Job: to hold the top of one landing leg under the frame of a spraying drone.

Neighbours, measured from the underside of the frame plate:
- The plate is flat aluminium, 2 mm thick. Screw heads may stand on its upper side.
- The leg is a round tube, 20 mm outside, cut square. It leans outward by 6.8° from vertical and has no holes near its top.

Loads: in a hard landing the leg pushes up with 265 N and sideways with 135 N.

Service: a bent leg must be changed without taking the socket off the plate.

Surroundings: spray liquid, dust, daily rinsing. Quantity: 1,200 a year.

The leg has no hole, so it must be gripped, and its push should not rely on that grip. I mill a block 26 mm high from 6061-T6 with a 20.1 mm seat bored at the leg's lean. The tube's end bears on a floor 4 mm thick at the middle and 2.8 mm at its thin side, backed by the plate.

A 1.5 mm slit on the outward side ends in two ears. One M4 screw, 18 mm below the plate, draws them together, so the leg comes out when this screw is slackened. The 4.5 mm radius at the ear's root reaches 1.3 mm under the screw's 7 mm head and would hold the head's edge 0.2 mm off the ear. An 8 mm spot-face round the clearance hole, sunk 0.2 mm into the ear's flat side, cuts the radius away there, so the head seats flat. Two M4 screws from above hold the block, 36 mm apart across the lean; that leaves 6 mm of metal between each thread and the seat. The tilted seat takes a second set-up on the mill, which 1,200 pieces a year can bear better than a casting tool.

The model, in build123d:

```python
"""Leg socket. Hangs from z = 0; the leg leans out toward +x."""

import math
from build123d import *

CLEAR = {3: 3.4, 4: 4.5, 5: 5.5}
SLIT_W = 1.5
LEG_SEAT = 20.1
LEG_BEND = 22
TEE_SKEW = 5
SOCKET_H, SOCKET_R, SOCKET_SCREWS, SOCKET_FLOOR, SOCKET_EAR, SOCKET_EAR_W, SOCKET_SLIT_X = 26, 14.5, 18, 4, 25, 13, 5
PINCH_FACE, PINCH_FACE_DEPTH = 8, 0.2  # spot-face that clears the ear's root radius from under the screw's head
SIDES = (1, -1)


def sin(a):
    return math.sin(math.radians(a))


def cos(a):
    return math.cos(math.radians(a))


def tan(a):
    return math.tan(math.radians(a))


def outline(corners, plane=Plane.XY):
    """A face through corners (x, y) or (x, y, radius)."""
    points, turns = [Vector(*c[:2]) for c in corners], []
    for k, c in enumerate(corners):
        p, r = points[k], c[2] if len(c) > 2 else 0
        a, b = (points[k - 1] - p).normalized(), (points[(k + 1) % len(points)] - p).normalized()
        half = a.get_angle(b) / 2
        turns.append((p + a * r / tan(half), p + (a + b).normalized() * (r / sin(half) - r), p + b * r / tan(half)) if r else (p,))
    edges = []
    for here, there in zip(turns, turns[1:] + turns[:1]):
        if len(here) > 1:
            edges.append(Edge.make_three_point_arc(*here))
        if (there[0] - here[-1]).length > 1e-6:
            edges.append(Edge.make_line(here[-1], there[0]))
    face = Face(Wire(edges))
    return plane * (face if face.normal_at().Z > 0 else -face)


def rod(start, end, d, mode=Mode.ADD):
    """A round boss or hole from point to point."""
    way = Vector(end) - Vector(start)
    add(Solid.make_cylinder(d / 2, way.length, Plane(start, z_dir=way)), mode=mode)


def bore(start, end, d):
    rod(start, end, d, Mode.SUBTRACT)


def holes(points, d, z0, z1):
    add([Solid.make_cylinder(d / 2, z1 - z0, Plane((x, y, z0))) for x, y in points], mode=Mode.SUBTRACT)


SHIN_SPLAY = math.degrees(math.atan2(sin(LEG_BEND), cos(LEG_BEND) * cos(TEE_SKEW)) + math.asin(sin(TEE_SKEW) / math.hypot(cos(LEG_BEND) * cos(TEE_SKEW), sin(LEG_BEND))))
SHIN_WAY = Vector(sin(SHIN_SPLAY) * cos(TEE_SKEW), sin(TEE_SKEW), -cos(SHIN_SPLAY) * cos(TEE_SKEW))
LEG_WAY = SHIN_WAY * cos(LEG_BEND) - Vector(cos(SHIN_SPLAY), 0, sin(SHIN_SPLAY)) * sin(LEG_BEND)
LEG_LEAN = math.degrees(math.acos(-LEG_WAY.Z))
SOCKET_WAY = Vector(sin(LEG_LEAN), 0, -cos(LEG_LEAN))
SOCKET_SEAT = Vector(0, 0, -SOCKET_FLOOR)
SOCKET_PINCH = Vector(SOCKET_EAR - 5.5, 0, -SOCKET_H + 8)
SOCKET_HOLES = [(0, s * SOCKET_SCREWS) for s in SIDES]

w, r = SOCKET_EAR_W / 2, SOCKET_R
half = [(SOCKET_EAR, w, 2), (r - 1, w, 4.5), (r - 2, r - 2, 8), (0, SOCKET_SCREWS + 7, 4.5), (-r + 1.5, r - 4, 12)]
with BuildPart() as part:
    extrude(outline(half + [(x, -y, k) for x, y, k in reversed(half)]), -SOCKET_H)
    bore(SOCKET_SEAT, SOCKET_SEAT + SOCKET_WAY * 2 * SOCKET_H, LEG_SEAT)
    with Locations((SOCKET_EAR / 2 + SOCKET_SLIT_X, 0, 0)):
        Box(SOCKET_EAR, SLIT_W, 3 * SOCKET_H, mode=Mode.SUBTRACT)
    holes(SOCKET_HOLES, 4, -10, 0)
    holes(SOCKET_HOLES, 3.3, -13, 0)
    bore(SOCKET_PINCH, SOCKET_PINCH - Vector(0, r, 0), CLEAR[4])
    bore(SOCKET_PINCH - Vector(0, w - PINCH_FACE_DEPTH, 0), SOCKET_PINCH - Vector(0, r, 0), PINCH_FACE)
    bore(SOCKET_PINCH, SOCKET_PINCH + Vector(0, r, 0), 4)

result = part.part
```
